- Job: stiffen the feet of a welding robot's skid, where each foot plate sticks out from under a beam.
- Datum: top of the foot plate, directly below the beam's outer face.
- Beam: hollow section 100 wide and 150 high with 5 mm walls and outer corners of 10 mm radius; its underside is 10 mm above the datum.
- Foot plate: 20 mm thick, reaching 90 mm outward and 60 mm inward.
- A levelling bolt presses on the floor 40 mm outward, midway between two gussets whose middles are 130 mm apart. Anchor holes of 20 mm lie 62 mm outward, 40 mm either side of the bolt's line.
- Load: up to 6 kN on one foot in an emergency stop, so 3 kN per gusset.
- Shop floors, wet at times.
- 6,400 a year.

The foot's load acts 40 mm outside the beam, so each gusset takes 3 kN x 40 mm = 120 N·m into the beam's side. The 10 mm plate is 82 mm high on that side, but its lowest 10 mm face the beam's rounded corner, so 72 mm carry: 120,000 / (10 x 72² / 6) = 14 MPa. Mild steel S235 is ample and welds easily.

The shape is one flat laser cut. A tongue 10 mm high runs 50 mm in under the beam and fills the gap above the foot plate, so the beam rests on steel and not on a weld alone. Outward the gusset stops at 80 mm, which leaves 10 mm of plate for the weld to run round its end.

The sloping edge ends in a 14 mm land at the top and at the toe. A sharp tip would melt away in welding. Tumbling takes off the burrs before the piece is welded and painted.

The model, in build123d:

```python
"""Skid gusset, drawn lying flat: the origin is the brief's datum, x runs inward under the beam, y up, and z through the thickness."""

import functools
import math
from build123d import *

UP = (0, 0, 1)
CUT = Mode.SUBTRACT


def spot(way, level, u, v):
    """A point at a level on the axis of that way; u and v are the other two of x, y, z."""
    return Vector(level, u, v) if way[0] else Vector(u, level, v) if way[1] else Vector(u, v, level)


SKID_CLEAR = 30
SKID_FOOT_THICK = 20
SKID_GUSSET = [(-80, 0), (50, 0), (50, SKID_CLEAR - SKID_FOOT_THICK), (0, SKID_CLEAR - SKID_FOOT_THICK), (0, 92), (-14, 92), (-80, 14)]
WALL = 10


def outline(corners, place=lambda u, v: Vector(u, v)):
    """A face inside corners that are rounded by their radii."""
    turns = []
    for before, corner, after in zip(corners[-1:] + corners[:-1], corners, corners[1:] + corners[:1]):
        here, radius = place(*corner[:2]), sum(corner[2:])
        a, b = (place(*before[:2]) - here).normalized(), (place(*after[:2]) - here).normalized()
        half = math.acos(max(-1, a.dot(b))) / 2
        run = radius / math.tan(half)
        turns.append([here + a * run, here + (a + b).normalized() * (radius / math.sin(half) - radius), here + b * run] if radius else [here])
    edges = []
    for turn, following in zip(turns, turns[1:] + turns[:1]):
        edges += [Edge.make_three_point_arc(*turn)] if len(turn) > 1 else []
        edges.append(Edge.make_line(turn[-1], following[0]))
    return Face(Wire(edges))


def sketch(corners, way=UP, level=0.0):
    return outline(corners, functools.partial(spot, way, level))


corners = SKID_GUSSET
thickness = WALL
holes = ()

with BuildPart() as piece:
    with BuildSketch():
        add(sketch(corners))
        for d, points in holes:
            with Locations(*points):
                Circle(d / 2, mode=CUT)
    extrude(amount=thickness, dir=UP)

result = piece.part
```
